Design the swinging arm that carries a mini skateboard's wheel axle, 200,000 a year. The datum is the axle's middle, with z pointing away from the deck and y along the board. The axle is a 7.9 mm steel rod, knurled over its middle 40 mm and held still; the wheels' washers bear on the arm's ends, 62 mm apart.

The arm pivots in a soft bowl of 10.3 mm, flared at 19° and leaning 7° away from the bolt, centred at z = −33.3. At y = 23.9, z = −5.7 an 8 mm bolt passes through, leaning 13° toward the axle as it leaves the deck. Two 19 mm rubber bushings on the bolt press on the arm 2 mm either side of that point, and must stay centred.

It swings 22° each way about the line from bowl to bolt point, clear of the bolt, and should then stop against a 23 mm dished washer whose rim lies 10.8 mm up the bolt from that point. The axle brings 400 N, of which the pivot takes about 340.

A cross-tube, an eye and a ball-ended stem in one piece suit glass-filled nylon, PA6-GF30. It is moulded round the axle, so the rod needs no press fit, and drawn along the stem without slides.

The tube is 17 mm across, which leaves 4.5 mm of plastic round the rod, or 2.5 mm where the web's pocket lies beneath it, and 1.5 mm beside the small pocket in each of the frame's legs. A triangular frame reaches out to the eye. The eye's waist is 12 mm, clearing the bolt by 2 mm all round for the tilt, and a seat 2 mm deep on each side centres the bushings. The frame's raised rim meets the dished washer at the end of the swing.

The stem ends in a 10 mm ball and widens by 1° a side. A 5 mm bore cores it out; at the ball's middle the compression is 340 / 58.9 = 5.8 MPa, which is low. Pockets on the deck side thin the web and frame to walls of about 3 mm, so that they cool evenly.

The model, in CadQuery:

```python
"""Hanger."""

from math import atan2, cos, degrees, radians, sin, tan
import cadquery as cq

DRAFT, PIN_DRAFT = 1, 0.6
EYE_Y, EYE_Z, RAKE = 9, 34, 6
AXLE_BACK, AXLE_UP = 22, 11  # from the eye: square to the kingpin, and along it
SWING_SLOPE = 42
PIVOT_REACH = 36.5
WALL = 3
BALL_D = 10
HANGER_W, TUBE_D, TUBE_CHAMFER, EDGE_R = 62, 17, 0.8, 1.5
FRAME_Y, FRAME_R, FRAME_ANGLE, FRAME_RIM, LEG_R, POCKET_Y, POCKET_R = 23.5, 15.5, 27, 4, 6, 8.3, 2
FRAME_TOP, FRAME_RISE = 0.5, 2
WEB_W, WEB_T, WEB_ROOT_W, WEB_ROOT_T, WEB_DEPTH, WEB_END_DEPTH = 60, 16, 20, 12, 16.5, 5.5
EYE_T, EYE_D, FLOOR_T, SEAT_DEPTH, SEAT_RING_D = 4, 12, 5, 2, 23
WEB_POCKET_W, WEB_POCKET_Y, FLOOR_POCKET_L, AXLE_SKIN = 9.4, 1.3, 16, 2.5
STEM_ROOT_D, STEM_RIB = 11.2, 4
STEM_BORE, STEM_BORE_TOP = 5, -8
LEG_CORE, LEG_CORE_X, LEG_CORE_Y = (3.2, 4.4, 1), 21.3, 6.5
BUSH_D = 19
SEAT_FLARE = 15
AXLE_D = 7.9
EYE = cq.Location((0, EYE_Y, EYE_Z), (1, 0, 0), RAKE)
SWING_AXIS = cq.Vector(0, cos(radians(SWING_SLOPE)), sin(radians(SWING_SLOPE)))
BALL = cq.Vector(0, EYE_Y, EYE_Z) - SWING_AXIS * PIVOT_REACH
STEM = cq.Vector(*(EYE * cq.Location((0, -AXLE_BACK, AXLE_UP))).toTuple()[0]) - BALL
PIVOT = cq.Location(BALL, (1, 0, 0), -degrees(atan2(STEM.y, STEM.z)))
HANGER = PIVOT * cq.Location((0, 0, STEM.Length))


def slope(angle):
    return tan(radians(angle))


def frame_tip(radius):
    """Where the frame's sides would meet without the round tip."""
    return FRAME_Y + radius / sin(radians(FRAME_ANGLE))


def frame_outline(radius, base=0):
    """A triangle from the axle to a round tip about the eye."""
    tip = frame_tip(radius)
    x = (tip - base) * slope(FRAME_ANGLE)
    return (
        cq.Sketch()
        .polygon([(-x, base), (x, base), (0, tip), (-x, base)])
        .vertices(">Y")
        .fillet(radius)
        .reset()
    )


def above(eye, offset):
    """All the room above a plane parallel to the eye."""
    return cq.Workplane(eye).workplane(offset=offset).rect(200, 200).extrude(100)


def hanger_cores(eye):
    """The pockets on the hanger's deck side."""
    root = cq.Workplane("XY", origin=(0, 0, -WEB_DEPTH))
    # Under the frame's floor
    floor = (
        frame_outline(FRAME_R - WALL)
        .rect(HANGER_W, 2 * FLOOR_POCKET_L, mode="i")
        .push([(0, eye.origin.y)])
        .circle(BUSH_D / 2 + WALL + 0.5, mode="s")
        .reset()
        .circle(STEM_ROOT_D / 2, mode="s")
        .rect(STEM_RIB, 2 * FRAME_Y, mode="s")
        .clean()
    )
    cores = root.placeSketch(floor).extrude(WEB_DEPTH, taper=DRAFT).cut(above(eye, FLOOR_T / 2 - WALL))
    # In the web and the frame's legs
    web = (
        cq.Sketch()
        .push([(0, WEB_POCKET_Y)])
        .rect(HANGER_W + 2, WEB_POCKET_W)
        .reset()
        .circle(STEM_ROOT_D / 2, mode="s")
        .rect(STEM_RIB, 2 * FRAME_Y, mode="s")
        .clean()
    )
    cores = cores.union(root.placeSketch(web).extrude(WEB_DEPTH - AXLE_D / 2 - AXLE_SKIN, taper=DRAFT))
    legs = (
        cq.Sketch()
        .push([(-LEG_CORE_X, LEG_CORE_Y), (LEG_CORE_X, LEG_CORE_Y)])
        .rect(LEG_CORE[0], LEG_CORE[1])
        .reset()
        .vertices()
        .fillet(LEG_CORE[2])
        .reset()
    )
    return cores.union(root.placeSketch(legs).extrude(WEB_DEPTH - WALL, taper=DRAFT))


eye, r, half = cq.Plane(HANGER.inverse * EYE), TUBE_D / 2, WEB_W / 2
cores, far = hanger_cores(eye), FRAME_Y + FRAME_R + 1
top = cq.Workplane("XY", origin=(0, 0, WALL))
opening = frame_outline(FRAME_R - FRAME_RIM, POCKET_Y).vertices("<Y").fillet(POCKET_R).reset()
pocket = (
    top.placeSketch(opening)
    .extrude(-WEB_DEPTH - WALL, taper=DRAFT)
    .intersect(above(eye, FLOOR_T / 2))
)

# Frame and web: the plan, trimmed from the side and from the front
tip = frame_tip(FRAME_R)
leg_x = (tip - WEB_T / 2) * slope(FRAME_ANGLE)
plan = (
    cq.Sketch()
    .polygon(
        [
            (-half, -WEB_T / 2),
            (half, -WEB_T / 2),
            (half, WEB_T / 2),
            (leg_x, WEB_T / 2),
            (0, tip),
            (-leg_x, WEB_T / 2),
            (-half, WEB_T / 2),
            (-half, -WEB_T / 2),
        ]
    )
    .vertices(">Y")
    .fillet(FRAME_R)
    .reset()
    .vertices(cq.selectors.BoxSelector((1 - half, WEB_T / 2 - 1, -1), (half - 1, WEB_T / 2 + 1, 1)))
    .fillet(LEG_R)
    .reset()
)
rise = [(y, FRAME_TOP + (y - r) * slope(FRAME_RISE)) for y in (far, -r)]
side_view = (
    cq.Workplane("YZ")
    .polyline([(-WEB_ROOT_T / 2, -WEB_DEPTH), (far, -WEB_DEPTH), *rise])
    .close()
    .extrude(HANGER_W, both=True)
)
front_view = (
    cq.Workplane("XZ")
    .polyline(
        [
            (-WEB_ROOT_W / 2, -WEB_DEPTH),
            (WEB_ROOT_W / 2, -WEB_DEPTH),
            (half, -WEB_END_DEPTH),
            (half, r),
            (-half, r),
            (-half, -WEB_END_DEPTH),
        ]
    )
    .close()
    .extrude(far, both=True)
)
hanger = (
    top.placeSketch(plan)
    .extrude(-WEB_DEPTH - WALL, taper=DRAFT)
    .intersect(side_view)
    .intersect(front_view)
    .intersect(above(eye, -FLOOR_T / 2))
    .cut(pocket)
)
rim = hanger.faces().sort(lambda f: f.normalAt().z)[-1]
hanger = (
    rim.edges()
    .filter(lambda e: e.Center().y > 0 and abs(e.Center().x) < half - 0.5)
    .fillet(EDGE_R)
)

# Axle tube
tube_end = cq.Workplane("YZ", origin=(-HANGER_W / 2, 0, 0))
hanger = hanger.union(tube_end.circle(r).extrude(HANGER_W).faces("<X or >X").chamfer(TUBE_CHAMFER))

# Pivot stem with its ball end, cored from the tip
ball = cq.Workplane("XY", origin=(0, 0, -STEM.Length))
bore = (
    cq.Workplane("XY", origin=(0, 0, -STEM.Length - BALL_D / 2))
    .circle(STEM_BORE / 2)
    .extrude(STEM.Length + BALL_D / 2 + STEM_BORE_TOP, taper=PIN_DRAFT)
)
hanger = (
    hanger.union(ball.circle(BALL_D / 2).extrude(STEM.Length, taper=-DRAFT))
    .union(ball.sphere(BALL_D / 2))
    .cut(bore)
    .cut(cores)
)

# Two seats centre the hanger on its bushings; the waisted eye stays clear of the kingpin at full swing
for side in (1, -1):
    ring = (
        cq.Workplane(eye)
        .workplane(offset=side * (EYE_T / 2 + SEAT_DEPTH))
        .circle(SEAT_RING_D / 2)
        .extrude(-side * SEAT_DEPTH, taper=-SEAT_FLARE)
    )
    seat = (
        cq.Workplane(eye)
        .workplane(offset=side * EYE_T / 2)
        .circle(BUSH_D / 2)
        .extrude(side * WALL, taper=-SEAT_FLARE)
    )
    waist = cq.Workplane(eye).circle(EYE_D / 2).extrude(side * EYE_T / 2, taper=-SEAT_FLARE)
    hanger = hanger.union(ring).cut(seat).cut(waist)

# The room of the axle
hanger = hanger.cut(tube_end.circle(AXLE_D / 2).extrude(HANGER_W))

result = hanger
```
